- A small lever that turns a drone's foam control surface when a pushrod pulls on it, under the wing in the open air.
- Datum: the clevis pin. The surface's hinge line is 15 mm straight above it.
- Clevis: pin 1.5 mm across, jaws 1.7 mm apart.
- Surface: starts at the hinge and runs aft. Its underside is about 10 mm above the pin at the front and 12.5 mm at 27 mm aft. Its top is 15 mm above the pin and must not be pierced. The first 3 mm behind the hinge are bevelled away.
- Load: 18 N along the pushrod when the servo stalls; about 1 N in cruise.
- Travel: 20° each way.
- Two per aircraft, 300 a year.

The foam is the weak partner, so the horn needs a long foot. It is 22 mm long, from 5 to 27 mm behind the hinge, which clears the bevel. It reaches 14.2 mm above the pin, so 0.8 mm of the surface stays whole above it. It is glued into a slot.

That foot alone is too weak for a stalled servo. The slot is only 4 mm deep in front and 1.7 mm at the rear, 2.9 mm on average, and its middle lies 12.7 mm above the pin. At 18 N the foot must hold 18 × 12.7 = 229 N mm, and the foam at its ends sees 229 / (2 × 2.9 × 22² / 6) = 0.5 MPa; light foam shears at 0.2 to 0.3 MPa. So the horn has a sole: a 1.5 mm laminate plate, 26 × 16 mm, slotted over the horn and glued to it and to the foam of the underside, from 4 to 30 mm behind the hinge. That brings the foam down to 229 / (16 × 26² / 6) = 0.13 MPa.

The sole's slot is 1.6 mm wide and runs from its front edge to 28 mm behind the hinge, 1 mm past the horn, because the cutter leaves its end round and the horn's is square; closed in front, it would leave a bridge less than 1 mm wide. Glue fills what the horn leaves open. The underside is covered with film, and the sole must hold on the foam itself, so I ask the film's designer for an opening 17 mm wide, from the bevel to 30.5 mm behind the hinge.

The pin sits straight under the hinge, so equal rod travel gives nearly equal angles up and down. The plate therefore leans forward from its foot to the eye.

I rout horn and sole from 1.5 mm phenolic laminate, which turns freely in the 1.7 mm jaws. The eye is 6 mm across with a 1.6 mm hole. At 18 N the pin bears with 18 / (1.5 × 1.5) = 8 MPa, and the eye's section sees 18 / (4.4 × 1.5) = 2.7 MPa.

CAD program (FreeCAD, mm):

```python
"""Horn. Its origin is the clevis pin; x points forward and y up."""

import math

import FreeCAD as App
import Part
from FreeCAD import Vector

PLATE = 1.5
HINGE_Z = 5
ARM_X = 200
HORN = 15
ROD_D = 1.6
ROD_JOG = 5
HORN_FOOT, HORN_TOP, HORN_R = (5, 27), 4.2, 3
SOLE, SOLE_TOP, SOLE_W = (4, 30), (10, 12.7), 16  # its ends behind the hinge, their heights over the pin with 0.1 left for glue, and its width
HORN_X = ARM_X + ROD_JOG / 2
HORN_PIN = Vector(HORN_X, 0, HINGE_Z - HORN)

front, rear = HORN_FOOT
top = HORN_TOP - HORN_PIN.z

z = -PLATE / 2
start, middle, end = [
    Vector(HORN_R * math.cos(math.radians(a)), HORN_R * math.sin(math.radians(a)), z)
    for a in (215, 305, 395)
]
eye = Part.Arc(start, middle, end).toShape()
outline = Part.makePolygon([
    end,
    Vector(-front, top - HINGE_Z, z),
    Vector(-front, top, z),
    Vector(-rear, top, z),
    Vector(-rear, top - 2, z),
    start,
])
horn = Part.Face(Part.Wire([eye] + outline.Edges)).extrude(Vector(0, 0, PLATE))
corner = Vector(-front, top - HINGE_Z, 0)
horn = horn.makeFillet(2, [e for e in horn.Edges if e.CenterOfMass.distanceToPoint(corner) < 1e-3])
horn = horn.cut(Part.makeCylinder(ROD_D / 2, PLATE + 2, Vector(0, 0, z - 1)))

# the sole, a second plate along the underside; horn and glue fill its slot
(fore, aft), (low, high) = SOLE, SOLE_TOP
z = -SOLE_W / 2
profile = Part.makePolygon([
    Vector(-aft, high - PLATE, z),
    Vector(-fore, low - PLATE, z),
    Vector(-fore, low, z),
    Vector(-aft, high, z),
    Vector(-aft, high - PLATE, z),
])
sole = Part.Face(profile).extrude(Vector(0, 0, SOLE_W))

result = horn.fuse(sole).removeSplitter()
Part.show(result)
```
